Design the heated plate on which resist-coated wafers bake, up to 260 °C. Datum: centre of its underside.

- It takes 100 and 150 mm wafers, or carriers up to 240 x 160 mm. Wafers rest on 3 mm sapphire balls, 0.05 to 0.15 mm off the face. Four ceramic pins (10 mm heads, 2.9 x 5 mm spigots) stand 0.5 mm off the rim. Tweezers come from the front.
- Heat: four cartridges, 10 x 250 mm, 375 W, replaceable, leads leaving downward at one end.
- Below: M5 studs, 8 mm long, at ±115, ±52; Pt100, M6 x 8, at (-4.5, 0); cut-out, two M3 at 24 pitch round (-45, 0); earth, M4, at (95, 0).
- Round it: a fixed ring with a 256 x 186 window, its top 11 mm up. A spill gutter in the ring, 12 mm wide, follows a 284 x 204 line. Spills must land there.

The lid's ceiling is 43.5 mm up. Even heat matters most.

Even heat calls for a thick, conductive plate: 6061 aluminium, 20 mm, milled and then ground flat on top. Hard anodising protects it from solvent, but it also insulates: coated all over, the plate would have no sure earth. So the M4 earth thread and a 10 mm circle round it on the underside are masked before anodising, and the earth lug lies on bare metal.

The body is 250 x 180 mm, which leaves 3 mm a side in the window; heating to 260 °C uses about 0.7 mm. Above it a 5 mm eave reaches out to 280 x 200, over the gutter. A groove under its rim makes drops fall there instead of creeping inward.

The cartridges lie at 52 mm pitch in bores right through, so a spent one can be driven out. Notches at one end let the leads turn down, and M3 set screws hold the cartridges.

Six balls on a 60 mm circle sit in seats 2.9 mm deep, so they stand 0.1 mm proud, or 0.085 mm over the coating. Two sets of four pin holes serve the two wafer sizes. The tweezer groove, 16 x 2 mm, ends 12 mm inside the smaller wafer's rim. All threads start from below, and none reaches the top face.

The part in CadQuery (millimetres):

```python
"""Platen."""

from math import cos, radians, sin
import cadquery as cq


def corners(x, y):
    return [(-x, -y), (x, -y), (-x, y), (x, y)]


def pair(pitch):
    return [(-pitch / 2, 0), (pitch / 2, 0)]


def circle(radius, count, start=0):
    return [(radius * cos(radians(a)), radius * sin(radians(a))) for a in range(start, 360, 360 // count)]


LEAD_HOLES = {"heaters": (3.5, 0, 7.2), "sensor": (-4.5, 0, 5), "earth": (-1, 5.5, 2.6)}  # x, y, diameter
PLATEN_W, PLATEN_D, PLATEN_T, PLATEN_R, PLATEN_EDGE = 280, 200, 20, 15, 0.5
BODY_W, BODY_D, BODY_R = 250, 180, 5
EAVE_T, DRIP_IN, DRIP_W, DRIP_H = 5, 3, 3, 1  # the top overhangs the fixed ring's window and drips into its gutter
HEATER_D = 10
HEATER_UP = 8.5
HEATER_PITCH = 52
HEATERS = [(0, (k - 1.5) * HEATER_PITCH) for k in range(4)]
NOTCH_W, NOTCH_X = 6, BODY_W / 2 - 3  # the leads leave downward
SET_SCREWS = [(NOTCH_X - 8, y) for _, y in HEATERS]  # on the unheated ends
LEGS = corners(115, HEATER_PITCH)
CUTOUT_X = -45
CUTOUT_PITCH = 24
PLATEN_EARTH = (95, 0)  # its thread and a 10 mm circle round it are masked before anodising
SENSOR_AT = LEAD_HOLES["sensor"][:2]
PLATEN_THREADS = [(5, 10, LEGS), (6, 10, [SENSOR_AT]), (4, 9, [PLATEN_EARTH]),  # size, depth, places
                  (3, 7, [(CUTOUT_X + x, y) for x, y in pair(CUTOUT_PITCH)] + SET_SCREWS)]
BALL_D, BALL_SEAT, PROXIMITY, SPOT_D, SPOT_H = 3, 2.97, 0.1, 6, 0.4  # the hard coat leaves a gap of 0.085
BALLS = circle(30, 6)
GUIDE_D = 10
GUIDE_HOLE = 3
GUIDE_DEPTH = 6
GUIDE_PLAY = 0.5
GUIDES = {wafer: circle((wafer + GUIDE_D) / 2 + GUIDE_PLAY, 4, 45) for wafer in (100, 150)}
TWEEZER_W, TWEEZER_H, TWEEZER_Y = 16, 2, -46  # a groove from the front edge to under either wafer's rim


def make_rings(d, bore, height):
    return (
        cq.Workplane("XY", origin=(0, 0, PLATEN_T - SPOT_H))
        .pushPoints(BALLS)
        .circle(d / 2)
        .circle(bore / 2)
        .extrude(-height)
    )


def platen_plate(height, out=0):
    return (
        cq.Workplane("XY", origin=(0, 0, PLATEN_T - EAVE_T))
        .box(PLATEN_W + 2 * out, PLATEN_D + 2 * out, height, centered=(True, True, False))
        .edges("|Z")
        .fillet(PLATEN_R + out)
    )


staked = True

top = cq.Workplane("XY", origin=(0, 0, PLATEN_T))

platen = (
    cq.Workplane("XY")
    .box(BODY_W, BODY_D, PLATEN_T - EAVE_T, centered=(True, True, False))
    .edges("|Z")
    .fillet(BODY_R)
    .union(platen_plate(EAVE_T).faces(">Z").edges().chamfer(PLATEN_EDGE))
)

# drip groove
platen = platen.cut(
    platen_plate(DRIP_H, DRIP_W / 2 - DRIP_IN).cut(platen_plate(DRIP_H, -DRIP_W / 2 - DRIP_IN))
)

tweezer_groove = (
    cq.Workplane("XY", origin=(0, 0, PLATEN_T))
    .center(0, -PLATEN_D / 2)
    .slot2D(2 * (TWEEZER_Y + PLATEN_D / 2) + TWEEZER_W, TWEEZER_W, 90)
    .extrude(-TWEEZER_H)
)
platen = platen.cut(tweezer_groove)

# H7, right through, so that a spent heater can be driven out
heater_bores = (
    cq.Workplane("YZ", origin=(0, 0, HEATER_UP))
    .pushPoints([(y, 0) for _, y in HEATERS])
    .circle(HEATER_D / 2)
    .extrude(BODY_W / 2, both=True)
)
platen = platen.cut(heater_bores)

notches = (
    cq.Workplane("XY")
    .pushPoints([(BODY_W / 2, y) for _, y in HEATERS])
    .slot2D(2 * (BODY_W / 2 - NOTCH_X) + NOTCH_W, NOTCH_W)
    .extrude(HEATER_UP)
)
platen = platen.cut(notches)

for size, depth, points in PLATEN_THREADS:
    platen = platen.cut(cq.Workplane("XY").pushPoints(points).circle(size / 2).extrude(depth))

platen = (
    platen.copyWorkplane(top)
    .pushPoints(GUIDES[100] + GUIDES[150])
    .hole(GUIDE_HOLE, GUIDE_DEPTH)
)
platen = (
    platen.copyWorkplane(top)
    .pushPoints(BALLS)
    .cboreHole(BALL_SEAT, SPOT_D, SPOT_H, BALL_D - PROXIMITY)
)
if staked:  # a ring punch closes each rim over its ball, in a bare spot face that keeps the burr under the top
    platen = platen.union(make_rings(BALL_SEAT, 2.7, 0.35)).cut(make_rings(4.2, 3.6, 0.1))

result = platen
```
